Design the guide in which the balance's load pin stands. Heights are below the load arm's top face, on the pin's axis.

- Arm: aluminium, 5 mm thick, with a reamed 11 mm hole.
- Pin: stainless, 7.96 mm across down to 4 mm, then a 4.96 mm stem down to 18.5 mm.
- Spring: round the stem, 7.4 mm outside, 0.8 mm wire, between 4 and 13.5 mm. It pushes the pin up with 11 N.
- Keeper: a cross pin, 2 x 12 mm, through the stem at 16 mm. Your part stops it there, and must bring it back to the same height and angle each time, because it squares the pan.

Under a palm the pin sinks 1.5 mm, and the spring then pushes with 15 N. The cell below leaves a radius of 7.5 mm and a depth of 24 mm. Nothing here may be magnetic. It is dry inside. Quantity: 3,000 a year.

A stainless pin has to slide here without sticking, and no magnetic metal is allowed, so the sleeve is turned from brass C360. An 8 mm bore guides the pin's head and a 5 mm bore its stem, each with 0.04 mm of play. The step between them, 13.5 mm down, is the spring's seat.

A 4 mm cross hole takes the keeper. Its crown is 15 mm down, where the top of the 2 mm pin should rest, and the curve centres the pin each time the spring lifts it. When the pin sinks 1.5 mm, 0.5 mm stays free below it.

The load pushes the sleeve down, out of the arm, so the fit itself must hold 15 N: 11.04 mm pressed into 11 mm, with a short taper to start it. This squeeze closes the 8 mm bore by about 0.02 mm inside the arm, where the pin's head runs, and would take half its play, so that bore is reamed to 8 mm again after pressing. A 12 mm shoulder under the arm sets the depth. At 20.5 mm long, the sleeve still surrounds the stem's end when the pin has sunk to 20 mm.

CAD program (CadQuery, mm):

```python
"""Load sleeve."""

import cadquery as cq

PRESS = 0.02  # the seat's radius is so much larger than that of the arm's hole
ARM_T = 5
PIN_D = 8
PIN_STEM = 5
SLEEVE_D, SLEEVE_SEAT, SLEEVE_L, SLEEVE_FLOOR, KEEPER_Z, KEEPER_HOLE = 12, 11, 20.5, -13.5, -16, 4

SLEEVE = [(SLEEVE_SEAT / 2 - 0.3, 0), (SLEEVE_SEAT / 2 + PRESS, -0.5), (SLEEVE_SEAT / 2 + PRESS, -ARM_T), (SLEEVE_D / 2, -ARM_T), (SLEEVE_D / 2, -SLEEVE_L)]

sleeve = (
    cq.Workplane("XZ")
    .polyline([(0, 0), *SLEEVE, (0, -SLEEVE_L)])
    .close()
    .revolve(360, (0, 0, 0), (0, 1, 0))
    .faces(">Z")
    .workplane(origin=(0, 0, 0))
    .cboreHole(PIN_STEM, PIN_D, -SLEEVE_FLOOR)
)

# its crown centres the keeper pin, and squares the pan
keeper_hole = (
    cq.Workplane("YZ", origin=(0, 0, KEEPER_Z + 1 - KEEPER_HOLE / 2))
    .circle(KEEPER_HOLE / 2)
    .extrude(SLEEVE_D, both=True)
)

result = sleeve.cut(keeper_hole)
```
